- Fixed to the side of a 1U server, this part slides in the rack rail's channel and carries half the server, 150 N.
- Datum: x = 0 at the rear face of the server's ear, server home; z = 0 at mid-height.
- Studs: 4 mm shanks, 6.5 mm heads, at x = 56, 176, 296 and 536, z = 0. The server must go on and off them without tools.
- Channel: 35.7 mm high and 3.2 mm wide inside, its web 6.95 mm from the chassis. The lip edges are at z = ±12.5.
- The channel's floors start at x = 22 and its lips at x = 43. The part is set down at the front and pushed in, perhaps 2 mm off line.
- Travel: 400 mm out. Inward it must stop 6 mm past home.
- A spring leaf is riveted on at x = 335 and 345. Its 8 mm wide tip is pressed toward the chassis at x = 443 to 448. Its front arm locks over the stud at x = 296.
- 200,000 a year.

The studs hold the part against the chassis, but the channel is further out. So the section is a shallow hat: a flat base on the chassis and two wings joggled outward by 4.6 mm at 60°. The joggle also makes room for stud heads and leaf.

The wings are 35.3 mm high overall, with 0.2 mm above and below in the channel. A length of 600 mm keeps about 170 mm within the lips when the server is 400 mm out.

Four keyholes, with 7 mm eyes and 4.3 mm slots, trap the studs after an 8 mm slide. Their closed ends face forward, so drawing the server out pulls on solid metal. When it is pushed in, the leaf's lock on one stud keeps them all from sliding back to the eyes.

The last 17 mm taper to a ramped nose that finds the channel. At the front, shoulders 2 mm high meet the ends of the floors 6 mm past home. The rivet holes are countersunk on the chassis side, and a window takes the pressed leaf tip.

It is 1.5 mm DC01, formed in a progressive die and zinc plated.

CAD program (CadQuery, mm):

```python
"""Chassis strip. x = 0 is its front end, 12 mm behind the brief's datum; y = 0 is its face on the chassis."""

from math import radians, tan
import cadquery as cq

T, R = 1.5, 1  # sheet, inside bend radius
BEND = R + T
PLAY = 0.2  # a side; the channel is greased with lithium grease, NLGI 2
WEB_Z = 17.1  # where the channel's bends begin
INNER_R = T / 2
NUT_X = 30
BRACKET_L = 47.5
STANDOFF_L = 8
BRACKET_LIP = BRACKET_L - T + STANDOFF_L
RIVET_HOLE = 3.1
RIVET_HEAD = 5
FRONT_AT = 22
LOCK_X = 36
STRIP_L, STRIP_TRAVEL = 600, 400
FLUSH_HOME = 2 * NUT_X - BRACKET_LIP  # how far past home it stops
SHOULDER_L, SHOULDER_H = 4, 2  # there its shoulders meet the ends of the floors
STRIP_AT = FRONT_AT - FLUSH_HOME - SHOULDER_L
STRIP_BASE, STRIP_WING, JOGGLE, JOGGLE_ANGLE = 9.3, WEB_Z + INNER_R - PLAY, 4.6, 60
NOSE_LS, NOSE_SLOPE = (10, 2, 2, 3), 1.5  # the nose tapers over the wing, round the bend and down the slope: a ramp upward and sideways
KEYHOLES, KEY_EYE, KEY_SLOT, KEY_L = [44, 164, 284, 524], 7, 4.3, 8  # for studs of 4 with heads of 6.5
LEAF_ARM = 85
LEAF_CROWN = 90
LEAF_AT = LOCK_X + STRIP_TRAVEL - LEAF_ARM - STRIP_AT  # the arm's root on the strip
TIP_L = 7
TIP_W = 8
TIP_ROOM = (LEAF_AT + LEAF_CROWN + 1, LEAF_AT + LEAF_CROWN + TIP_L + 1, TIP_W + 1, 1)  # in the strip, for the pressed tip
LEAF_RIVETS = [-6, -16]


def both(half):
    """An outline from its upper half."""
    return half + [(a, -b, *r) for a, b, *r in reversed(half)]


def oblong(start, end, width, radius):
    return both([(start, width / 2, radius), (end, width / 2, radius)])


def outline(corners):
    face = cq.Sketch().face(cq.Wire.makePolygon([cq.Vector(*c[:2]) for c in corners], close=True))
    for a, b, radius in (c for c in corners if len(c) == 3):
        face = face.reset().vertices(cq.selectors.NearestToPointSelector((a, b, 0))).fillet(radius)
    return face.reset()


def web(corners, thickness=T):
    """Sheet that lies along the rail."""
    return cq.Workplane("XZ").placeSketch(outline(corners)).extrude(-thickness)


def strip_edge(edge):
    """The upper half of the strip's outline, from its shoulder to its nose."""
    return [(0, edge + SHOULDER_H, 1.5), (SHOULDER_L, edge + SHOULDER_H, 0.5), (SHOULDER_L, edge, 0.2), (STRIP_L - sum(NOSE_LS), edge)]


edge, setback = STRIP_WING + SHOULDER_H, tan(radians(JOGGLE_ANGLE / 2))
wing, kink = STRIP_BASE + JOGGLE / tan(radians(JOGGLE_ANGLE)), T * setback
bend_y, bend_z = JOGGLE - R, wing + R * setback

# the cut stands square to the sheet, as it was in the flat
sections = [
    cq.Workplane("YZ", origin=(STRIP_L - sum(NOSE_LS[k:]), bend_y, bend_z))
    .transformed(rotate=(0, 0, -turn * JOGGLE_ANGLE))
    .center(0, out + 12 / 2)
    .rect(16, 12)
    .val()
    for k, (turn, out) in enumerate(((0, STRIP_WING - bend_z), (0, 0), (0.5, 0), (1, 0), (1, -NOSE_SLOPE)))
]
nose = cq.Workplane(obj=cq.Solid.makeLoft(sections, True)).mirror("XY", union=True)

profile = outline(both([(0, STRIP_BASE, BEND), (JOGGLE, wing, R), (JOGGLE, edge), (JOGGLE + T, edge),
                        (JOGGLE + T, wing - kink, BEND), (T, STRIP_BASE - kink, R)]))
part = (
    cq.Workplane("YZ")
    .placeSketch(profile)
    .extrude(STRIP_L)
    .intersect(web(both([*strip_edge(STRIP_WING), (STRIP_L, STRIP_WING)]), thickness=JOGGLE + T))
    .cut(nose)
    .cut(web(oblong(*TIP_ROOM)))
)

eyes = cq.Workplane("XZ").pushPoints([(x + KEY_L, 0) for x in KEYHOLES]).circle(KEY_EYE / 2).extrude(-T)
slots = (
    cq.Workplane("XZ")
    .pushPoints([(x + KEY_L / 2, 0) for x in KEYHOLES])
    .slot2D(KEY_L + KEY_SLOT, KEY_SLOT)
    .extrude(-T)
)
part = part.cut(eyes.union(slots))

part = (
    part.copyWorkplane(cq.Workplane("XZ"))
    .pushPoints([(LEAF_AT + x, 0) for x in LEAF_RIVETS])
    .cskHole(RIVET_HOLE, RIVET_HEAD, 90)
)

result = part
```
